- Clamps a plastic side wall to the end of an 8 mm steel rod, on the outside of a kitchen machine.
- Wall: ABS, 4 mm thick, with a 4.5 mm hole. The rod's end lies flush against its inner face.
- Rod: M4 thread, 10 mm deep; its end has a 0.4 mm chamfer.
- Clamp force about 200 N; the ABS must not creep or mark.
- It is in plain view and adds to the machine's width, so it may stand out 5 mm at most.
- Must come off for service, but only with a tool.
- Wiped with wet cloths; 600 a year.

ABS creeps under a small screw head, so the head is made wide. At 14 mm across it bears on roughly 128 mm² around the hole, and 200 N presses with only 1.6 MPa. It is 3 mm thick with a 0.6 mm chamfer, inside the 5 mm allowed.

The wall's inner face takes the same 200 N. The rod's end is 7.2 mm across inside its chamfer; bare, it bears on only 25 mm² around the hole and presses there with 8 MPa, more than the 7 MPa or so that ABS bears for years. So a stainless washer, 12 mm across, 1 thick and with a 4.3 mm bore, goes between rod and wall. It bears on 97 mm², which brings the pressure down to 2.1 MPa. To make room for it, the rod's designer is asked to end the rod 1 mm short of the wall, instead of flush, at each end that takes a cap. The stud is long enough for this: 7 mm of it still engage the rod. Until the rod is shortened, the washer has no room and the inner face does not pass. The model below draws only the cap.

Head and stud are one piece of 303 stainless, turned from bar, so there is no loose washer outside to rust or lose. The M4 stud is 12 mm long: 4 pass through the wall, 1 through the washer, and 7 engage the rod, 3 short of the bottom of its thread. A relief groove, 3 mm in diameter and 2 long, lets the head seat flat; 200 N puts 28 MPa in it.

Two 2.5 mm holes, 7 mm apart, take a pin spanner. They clear the stud, so they do not weaken it, and fingers cannot undo the cap.

CAD program (build123d, mm):

```python
"""Rod cap."""

from build123d import *

CAP_D = 14
CAP_H = 3
CAP_PINS = 7


def half_section(*corners):
    """The section of a turned piece, from corners (diameter, z) or (diameter, z, chamfer)."""
    with BuildSketch() as sketch:
        with BuildLine():
            Polyline([(c[0] / 2, c[1]) for c in corners], close=True)
        make_face()
        for d, z, size in (c for c in corners if len(c) == 3):
            chamfer(sketch.vertices().sort_by_distance((d / 2, z, 0))[0], size)
    return Plane.XZ * sketch.sketch


with BuildPart() as cap:
    # of the stud's 12, 4 pass through the wall, 1 through the washer behind it, and 7 engage the rod
    revolve(half_section((0, -12), (4, -12, 0.5), (4, -2), (3, -2), (3, 0), (CAP_D, 0), (CAP_D, CAP_H, 0.6), (0, CAP_H)), Axis.Z)
    with Locations((0, CAP_PINS / 2, CAP_H), (0, -CAP_PINS / 2, CAP_H)):     # for a pin spanner
        Hole(1.25)

result = cap.part
```
